- Top of a quadcopter's slide-in battery pack, mass about 19 g; the pack hangs from this part. Datum: middle of the pack's front edge, on the rim of its ABS case; y to the rear, z up, mm.
- The case is 27.6 wide outside, with 0.95 walls. Its flat tail, 19.4 wide, is at y 57.6; slanting corners run from there to the sides at y 53.9. Its front is open above the charge board.
- Aircraft: six hooks, tops at z -0.1, 28 apart, centred at y 7.1, 24.9 and 42.4; a flat deck at z 1.1; side skirts 30.2 apart, ending at y 46.9.
- A pack offered tail first must be stopped.
- Charge board: top at z -4.4, with a Ø2 hole at y 4.9. At its front stand a USB socket, 7.5 x 2.45, at x -7 and a power socket, 7 x 3.6, at x 7.5. A lamp shines up at (-1.8, 10.8).
- Under that hole a thumb latch, top at z -8, may rise 0.65 and no more.
- Hard landings pull with ten times the pack's weight, 1.9 N.
- 200,000 a year.

Between hooks and deck there are 1.2 mm. A plate 0.95 mm thick leaves 0.25 mm to slide, so the lid's own edges become the rails: 29.8 mm wide, they lie 0.9 mm over each hook. Six hooks share the 1.9 N.

Behind the skirts' end the plate widens to 32 mm. The right way round these lugs stay outside; tail first, they meet the 30.2 mm opening and stop the pack.

It is moulded in ABS, like the case, so that the two can be welded by ultrasound with no screws. A flat plate would bear on the rim's whole 0.95 mm, and melt late and in patches. So its underside has a pointed ridge that melts first, 0.25 mm high and 0.5 mm wide at its foot, along the middle of the case's rim at both sides and round the tail. Two lips inside the case walls line it up.

A wall at the front reaches down to the charge board, with two notches over the sockets, and closes the pack's face. One stepped post does two jobs: its shoulder holds the board down, and its Ø1.8 tip passes through the hole and stops the latch after 0.65 mm, so a hard thumb does not overbend it. A Ø1.2 hole shows the lamp.

The model, in build123d:

```python
"""Battery lid, drawn where it sits in the aircraft: the brief's datum is at (0, -5.85, 20.2) here, with the same axes."""

import math
from build123d import *

WALL, STIFF_WALL = 0.95, 1.1
DRAFT = 0.75
BODY_W = 14.3
TAIL_Y = 52
TAIL_W = 9.8
TAIL_CORNER_Y = 48
BELLY_Z = 10.3
BAY_Y = -6
BELLY_TOP = BELLY_Z + STIFF_WALL
PACK_W = 13.8
PACK_TOP = 20.2
RAIL_W = 14.9
RAIL_END_Y = 41
PACK_Y = BAY_Y + 0.15
TAIL_LUG_W, TAIL_LUG_YS = 16, (RAIL_END_Y + 0.3, RAIL_END_Y + 2.5)
LATCH_ROOT_Y = 6.6
LATCH_T = 1.5
LATCH_SINK = 0.4
LATCH_SWING = 4.4
LATCH_TOP = BELLY_Z + LATCH_SINK + LATCH_T
CHARGER_Z = 15
CHARGER_T = 0.8
CHARGER_TOP = CHARGER_Z + CHARGER_T
PACK_POST, PACK_POST_D, CHARGE_LAMP = (0, -1), 1.8, (-1.8, 4.9)
USB_AT, USB_SIZE = (-7, -5.5), (7.5, 5, 2.45)  # micro-USB B receptacle, by its mouth
POWER_X = 7.5
POWER_SIZE = (7, 5.3, 3.6)
RIDGE_W, RIDGE_H, RIDGE_SLOPE = 0.5, 0.25, 42  # melts in the weld; the slope leaves a tip 0.05 wide
SIDES = (1, -1)


def lean(height, draft=DRAFT):
    return abs(height) * math.tan(math.radians(draft))


def mirrored(half):
    """A closed outline from its half at positive x."""
    return [*half, *((-x, y) for x, y in reversed(half))]


def brick(xs, ys, zs):
    (x0, x1), (y0, y1), (z0, z1) = sorted(xs), sorted(ys), sorted(zs)
    return Solid.make_box(x1 - x0, y1 - y0, z1 - z0, Plane((x0, y0, z0)))


def prism(outline, start, end, draft=0.0, plane=Plane.XY):
    """An outline drawn at start and extruded to end, narrowing by the draft."""
    wire = lambda points, level: Wire.make_polygon([plane.from_local_coords((*p, level)) for p in points])
    if not draft:
        return Solid.extrude(Face(wire(outline, start)), plane.z_dir * (end - start))
    clockwise = sum((b[0] - a[0]) * (b[1] + a[1]) for a, b in zip(outline, [*outline[1:], outline[0]]))
    narrow = inset_line([outline[-1], *outline, outline[0]], math.copysign(lean(end - start, draft), clockwise))[1:-1]
    sides = [Face(Wire.make_polygon([plane.from_local_coords(p) for p in ((*outline[k - 1], start), (*outline[k], start), (*narrow[k], end), (*narrow[k - 1], end))]))
             for k in range(len(outline))]
    return Solid(Shell([Face(wire(outline, start)), *sides, Face(wire(narrow, end))]))


def rib(xs, ys, root, tip, draft=0.6, plane=Plane.XY):
    (x0, x1), (y0, y1) = sorted(xs), sorted(ys)
    return prism([(x0, y0), (x1, y0), (x1, y1), (x0, y1)], root, tip, draft, plane)


def post(at, d, root, tip, draft=DRAFT, plane=Plane.XY):
    """A round boss or core pin, d across at its root."""
    foot = Plane(plane.from_local_coords((*at, root)), x_dir=plane.x_dir, z_dir=plane.z_dir * (tip - root))
    if not draft:
        return Solid.make_cylinder(d / 2, abs(tip - root), foot)
    return Solid.make_cone(d / 2, d / 2 - lean(tip - root, draft), abs(tip - root), foot)


def inset_line(points, by):
    """A polyline moved to its right by a wall's thickness."""
    ways = [(Vector(b) - Vector(a)).normalized() for a, b in zip(points, points[1:])]
    sides = [Vector(w.Y, -w.X) for w in ways]
    moved = [Vector(p) + (a + b) * (by / (1 + a.dot(b))) for p, a, b in zip(points, [sides[0], *sides], [*sides, sides[-1]])]
    return [(p.X, p.Y) for p in moved]


def tail_plan(width, front, inset=0.0):
    return mirrored(inset_line([(0, TAIL_Y), (TAIL_W, TAIL_Y), (width, TAIL_CORNER_Y), (width, front)], inset)[1:])


def end_wall(outline, y):
    """A drafted wall across the pack, that hangs from the first point of its outline."""
    top, thick = outline[0][1], 1.15
    return (prism(outline, -y - 2, -y + 2, plane=Plane.XZ) & rib((-15, 15), (y - thick / 2, y + thick / 2), top, BELLY_TOP, 0.6)).solid()


def arch(x, width, foot, top):
    """A drafted notch in the lower edge of such a wall."""
    r = width / 2 + 0.1
    return [(x - r - 0.08, foot), (x - r, top + 0.1), (x + r, top + 0.1), (x + r + 0.08, foot)]


tail = tail_plan(BODY_W, PACK_Y, 0.3)[:2]
x = PACK_W - WALL - 0.22
# the outer edge of the case's rim, from the middle of the tail to the front, and both edges of the ridge's foot
slant = (TAIL_Y - TAIL_CORNER_Y) / (BODY_W - TAIL_W)
rim = [(0, tail[0][1]), tail[0], (PACK_W, tail[1][1] + (tail[1][0] - PACK_W) * slant), (PACK_W, PACK_Y + 1)]
ridge_in, ridge_out = [inset_line(rim, (WALL + s * RIDGE_W) / 2)[1:] for s in SIDES]
with BuildPart() as lid:
    # the lugs behind the rails are wider than the bay, and stop a pack that is offered tail first
    lug = [(PACK_W, TAIL_LUG_YS[1]), (TAIL_LUG_W, TAIL_LUG_YS[1]), (TAIL_LUG_W, TAIL_LUG_YS[0]), (RAIL_W, TAIL_LUG_YS[0])]
    add(prism(mirrored([*tail, *lug, (RAIL_W, PACK_Y + 1.5), (PACK_W, PACK_Y + 0.1)]), PACK_TOP, PACK_TOP + WALL))
    add(end_wall([(-x - 0.02, PACK_TOP), (0.25 - x, CHARGER_TOP), *arch(USB_AT[0], USB_SIZE[0], CHARGER_TOP, CHARGER_TOP + USB_SIZE[2]),
                  *arch(POWER_X, POWER_SIZE[0], CHARGER_TOP, CHARGER_TOP + POWER_SIZE[2]), (x - 0.25, CHARGER_TOP), (x + 0.02, PACK_TOP)], PACK_Y + 0.7))
    add([brick((s * x, s * (x - STIFF_WALL)), (PACK_Y + 1, 44), (PACK_TOP - 1.2, PACK_TOP)) for s in SIDES])
    # the ridge that melts when the lid is welded to the case
    add(prism(mirrored([*ridge_in, *reversed(ridge_out)]), PACK_TOP, PACK_TOP - RIDGE_H, RIDGE_SLOPE))
    # this post pins the charge board down, and takes the thumb's force once the latch is open
    stop = LATCH_TOP + lean(LATCH_ROOT_Y - PACK_POST[1] + PACK_POST_D / 2, LATCH_SWING)
    add([post(PACK_POST, PACK_POST_D + 1, PACK_TOP, CHARGER_TOP), post(PACK_POST, PACK_POST_D, CHARGER_TOP, stop)])
    add(post(CHARGE_LAMP, 1.2, PACK_TOP, PACK_TOP + WALL, 0), mode=Mode.SUBTRACT)

result = lid.part
```
